A gas-loaded cylinder balances the weight of a robot's arm by pulling its rod in. We need its piston, 400 a year.

- Barrel: steel, bore 90 mm, stroke about 330 mm.
- Rod: 55 mm, ending in a shoulder and an M36 x 2 stud 38 mm long. The stud is tightened to 900 Nm; the rod has its own spanner flats.
- Seal: 90 x 81.6 x 5 mm, bought.
- Room: with the rod fully in, 63 mm remain between its shoulder and the barrel's cap.

Oil stands on the rod side only, at 135 to 235 bar and at most 300. The other side is vented, and no oil may reach it. The piston slides whenever the arm leans forward or back, on three shifts.

Cast iron slides well on a steel bore, so the piston needs no separate guide ring. It is turned to 89.9 mm, which leaves 0.1 mm in the bore, and is 60 mm long, within the 63 available.

At 300 bar the ring area of 3,986 mm² pulls with 120 kN. The stud, at roughly 150 kN of preload, stays tight.

Oil could creep along a thread that ran through. The M36 hole is therefore blind: 42 mm of thread, 48 mm drilled, and a 12 mm floor. Even with 300 bar behind it, that floor sees only about 45 MPa.

The seal sits in one groove, 7 mm wide and 81.6 mm at its floor. For the 900 Nm, the free end has four 10 mm holes on a 64 mm circle for a pin spanner: 7 kN on each pin, and no marks on the running surface.

The part in OpenSCAD (millimetres):

```openscad
/* Piston. */

$fn = 180;

eps = 0.01;

LEAD = 0.5;  // lead-in chamfer

STUD = 36;
STUD_PITCH = 2;
STUD_LENGTH = 38;
BORE = 90;

PISTON_D = BORE - 0.1;
PISTON_START = -60;
GROOVE_D = BORE - 8.4;
GROOVE = [-26, -19];  // from, to

HOLE_D = 10;
HOLE_DEPTH = 12;
HOLE_CIRCLE = 64;
HOLE_COUNT = 4;

// A turned piece along z, with its groove.
module turned() {
    r = PISTON_D / 2;
    rotate_extrude()
        polygon([
            [0, PISTON_START],
            [r - LEAD, PISTON_START],
            [r, PISTON_START + LEAD],
            [r, GROOVE[0]],
            [GROOVE_D / 2, GROOVE[0]],
            [GROOVE_D / 2, GROOVE[1]],
            [r, GROOVE[1]],
            [r, -LEAD],
            [r - LEAD, 0],
            [0, 0]
        ]);
}

// Tapped to its depth, with a flat-ended drill hole below the thread.
module stud_hole() {
    depth = STUD_LENGTH + 2 * STUD_PITCH;
    drilled = depth + 3 * STUD_PITCH;
    translate([0, 0, -depth])
        cylinder(h = depth + eps, d = STUD);
    translate([0, 0, -drilled])
        cylinder(h = drilled, d = STUD - STUD_PITCH);
}

// A blind hole up from z = 0 that ends in the drill's point.
module blind_hole(d, depth) {
    point = d / 2 / tan(59);
    rotate_extrude()
        polygon([[0, -eps], [d / 2, -eps], [d / 2, depth], [0, depth + point]]);
}

difference() {
    turned();

    // the thread is blind, so no oil passes it
    stud_hole();

    for (k = [0 : HOLE_COUNT - 1])
        rotate([0, 0, (180 + 360 * k) / HOLE_COUNT])
            translate([HOLE_CIRCLE / 2, 0, PISTON_START])
                blind_hole(HOLE_D, HOLE_DEPTH);
}
```
